A servo motor's rear shield holds bearing, encoder, cover and wiring passages. Distances run rearwards from the housing joint, angles about the axis. The 35 x 11 mm bearing lies from -8 to 3 mm, slides axially and needs a stop at 4.7 for its wave washer; it brings 142 N across and 60 N along. The housing is 80 mm square, with corners hollow from 26.5 mm off the centre lines; its bore is 75 mm, sealed by a 72 x 1.5 O-ring. Four M4 x 90 socket bolts pass at (21.5, 35), heads seated at 2 mm; four M3 cover screws enter at (-20.7, 34.2), both every 90°. On a 28.5 mm radius come M3 screws at 135° and 315°, an M4 earth screw at 270°, and grommets for 13 x 5 mm slots in a 3 mm wall at 0° and 75°. A 14 mm shaft passes to the encoder's body at 11 mm. Yearly need: 20,000.

Many features on one face suit a die casting; A380 also earths the motor through its bare screw seat. Seats, registers, joint faces and round holes are machined.

The shield is 7 mm thick, which leaves 4 mm to the encoder's body. Its bearing hub reaches 8.5 mm forwards into the motor, so the bearing costs little length. The seat is held to 35.000 to 35.016 mm, because the outer ring must slide under only 60 N yet stay centred. The shaft hole is 18 mm, leaving a floor for the washer.

A 3 mm web joins hub and rim, as the grommets need, with their slots cored in the die. Bosses thicken it under the three screws on the 28.5 mm radius. Tie bolt heads sink into 7.5 mm recesses and disappear below the rear face. A 70 mm ring, 2.5 mm high, centres the cover. The front register is 74.98 mm, with an O-ring groove that gives 20% squeeze.

The model, in build123d:

```python
"""Rear shield."""

import math
from build123d import *

FRAME = 80
SIDE = FRAME / 2
HOLLOW, HOLLOW_R, EDGE_R = 26.5, 5, 2.5  # the corners are hollow from here, for the heads of ISO 4762 M6 mounting screws
BORE = 75  # stator seat and both registers
REGISTER_D, REGISTER_L, RIM_ID = BORE - 0.02, 4.5, 68.6
ORING_AT = 2.2
ORING_GROOVE_D, ORING_GROOVE_W = 72.6, 2  # 20 % squeeze
TIE_AT = (21.5, 35)
TIE_SEAT = 2
TIE_HEAD_D = 7.5
CLEAR = {3: 3.4, 4: 4.5}  # clearance holes, ISO 273 medium
LEAD_IN = 0.5
STOCK = 0.5  # on cast faces that are machined
RIB_W = 2.5
RIB_R = 0.8
HOUSING_Z, HOUSING_L = 10, 82
SHIELD_Z, SHIELD_T, SHIELD_DRAFT = HOUSING_Z + HOUSING_L, 7, 1.5
REAR_BEARING, REAR_BEARING_Z = (15, 21.4, 35, 11), 84  # 6202, sliding in its seat
WAVE_H = 1.7
WAVE_Z = REAR_BEARING_Z + REAR_BEARING[3]
REAR_SEAT_D, REAR_FLOOR = REAR_BEARING[2] + 0.01, WAVE_Z + WAVE_H - SHIELD_Z
REAR_HUB_D, REAR_HUB_L, REAR_WEB, REAR_HOLE_D, BOSS_Z = 41, 8.5, 4, 18, 0.5
PILOT_D, PILOT_ID, PILOT_H = 70, 66, 2.5  # centres the cover
BOSS_R, EARTH_ANGLE, FOOT_ANGLE = 28.5, 270, 135  # earth screw and the encoder spring's two screws, all from the rear
WIRE_WAY, WIRE_WAY_R, LEAD_WAY_ANGLE, TAIL_WAY_ANGLE = (13, 5), 28.5, 75, 0  # cored slots for the lead's cores and the winding's tails
COVER_SCREW_AT = (-20.7, 34.2)


def turned(point, degrees):
    """A point of the plane, turned about the origin."""
    c, s = math.cos(math.radians(degrees)), math.sin(math.radians(degrees))
    return (point[0] * c - point[1] * s, point[0] * s + point[1] * c)


def pinwheel(point, z=0):
    """The same place on each of the four sides."""
    return [(*turned(point, 90 * k), z) for k in range(4)]


def half_section(*points, round_at=(), radius=1):
    """A section to revolve, from (radius, z) corners; those numbered in round_at are rounded."""
    with BuildSketch(Plane.XZ) as section:
        with BuildLine():
            Polyline(*points, close=True)
        make_face()
        for k in round_at:
            fillet(section.vertices().sort_by_distance(points[k])[0], radius)
    return section.sketch


def body_outline(inset=0, edge_r=EDGE_R):
    """The square with hollow corners that collar, housing, shield and cover share."""
    with BuildSketch() as outline:
        for angle in (0, 90):
            Rectangle(FRAME - 2 * inset, 2 * (HOLLOW - inset), rotation=angle)
        fillet([v for v in outline.vertices() if math.hypot(v.X, v.Y) > SIDE], edge_r)
        fillet([v for v in outline.vertices() if math.hypot(v.X, v.Y) < SIDE], HOLLOW_R + inset)
    return outline.sketch


def register_edge(face, way):
    """The turned edge of a register with its O-ring groove, from the joint face to the tip."""
    r, groove = REGISTER_D / 2, ORING_GROOVE_D / 2
    near, far = ORING_AT - ORING_GROOVE_W / 2, ORING_AT + ORING_GROOVE_W / 2
    edge = [(r, 0), (r, near), (groove, near), (groove, far), (r, far), (r, REGISTER_L - LEAD_IN), (r - LEAD_IN, REGISTER_L)]
    return [(x, face + way * z) for x, z in edge]


def shield_casting():
    """The rear shield as it leaves the die, parted at its rear face."""
    seat, hub, rim = REAR_BEARING[2] / 2 - STOCK, REAR_HUB_D / 2, RIM_ID / 2
    back, tip, nose = SHIELD_T + STOCK, -REGISTER_L - STOCK, -REAR_HUB_L - STOCK
    with BuildPart() as casting:
        extrude(Plane((0, 0, back), (1, 0, 0), (0, 0, -1)) * body_outline(), SHIELD_T + 2 * STOCK, taper=SHIELD_DRAFT)
        Cylinder(rim + 0.5, 4 * SHIELD_T, mode=Mode.SUBTRACT)
        # Bearing hub, web, register and the cover's pilot
        revolve(half_section(
            (seat + 0.2, nose), (hub, nose), (hub + 0.7, REAR_WEB), (rim - 0.5, REAR_WEB), (rim, tip), (BORE / 2 + 0.4, tip),
            (BORE / 2 + 0.6, 0), (PILOT_D / 2 + 0.6, back - 0.5), (PILOT_D / 2 + 0.4, back + PILOT_H), (PILOT_ID / 2 - 0.4, back + PILOT_H),
            (PILOT_ID / 2 - 0.6, back), (REAR_HOLE_D / 2 - 0.7, back), (REAR_HOLE_D / 2 - 0.4, REAR_FLOOR - STOCK), (seat - 0.3, REAR_FLOOR - STOCK),
            round_at=(2, 3), radius=1.2), Axis.Z)
        inside = Plane((0, 0, REAR_WEB + 1), (1, 0, 0), (0, 0, -1))
        with BuildSketch(inside):
            with PolarLocations((hub + rim) / 2, 4, 45):
                Rectangle(rim - hub + 2, RIB_W + 0.5)
            for angle in (EARTH_ANGLE, FOOT_ANGLE, FOOT_ANGLE + 180):  # screw bosses, tied to the rim
                with PolarLocations(BOSS_R + 2.5, 1, -angle):
                    SlotCenterToCenter(5, 8.6)
        extrude(amount=REAR_WEB + 1 - BOSS_Z, taper=4)
        fillet(casting.edges(Select.NEW), RIB_R)
        with BuildSketch(Plane.XY.offset(REAR_WEB)):
            with PolarLocations(WIRE_WAY_R, 2, TAIL_WAY_ANGLE, LEAD_WAY_ANGLE - TAIL_WAY_ANGLE, endpoint=True):
                SlotOverall(WIRE_WAY[0] + 0.2, WIRE_WAY[1] + 0.2, rotation=90)
        extrude(amount=back - REAR_WEB, taper=2, mode=Mode.SUBTRACT)
    return casting.part


seat, pilot, top = REAR_SEAT_D / 2, PILOT_D / 2, SHIELD_T + PILOT_H
with BuildPart() as shield:
    add(shield_casting())
    # Bearing seat, shaft hole, encoder face, pilot and gasket face
    revolve(half_section(
        (0, -REAR_HUB_L - 2), (SIDE, -REAR_HUB_L - 2), (SIDE, -REAR_HUB_L), (seat + LEAD_IN, -REAR_HUB_L), (seat, LEAD_IN - REAR_HUB_L),
        (seat, REAR_FLOOR), (REAR_HOLE_D / 2, REAR_FLOOR), (REAR_HOLE_D / 2, SHIELD_T), (PILOT_ID / 2, SHIELD_T), (PILOT_ID / 2, top),
        (pilot - LEAD_IN, top), (pilot, top - LEAD_IN), (pilot, SHIELD_T), (FRAME, SHIELD_T), (FRAME, top + 2), (0, top + 2)),
        Axis.Z, mode=Mode.SUBTRACT)
    # Joint face and register
    revolve(half_section((FRAME, 0), *register_edge(0, -1), (RIM_ID / 2 - 1, -REGISTER_L), (RIM_ID / 2 - 1, -REGISTER_L - 2), (FRAME, -REGISTER_L - 2)),
            Axis.Z, mode=Mode.SUBTRACT)
    with Locations(*pinwheel(TIE_AT, SHIELD_T)):
        CounterBoreHole(CLEAR[4] / 2, TIE_HEAD_D / 2, SHIELD_T - TIE_SEAT)
    with Locations(*pinwheel(COVER_SCREW_AT)):
        Hole(3 / 2)  # M3 through
    with PolarLocations(BOSS_R, 2, FOOT_ANGLE):
        Hole(3 / 2)  # M3 through
    with PolarLocations(BOSS_R, 1, EARTH_ANGLE):
        Hole(4 / 2)  # M4 through

result = shield.part
```
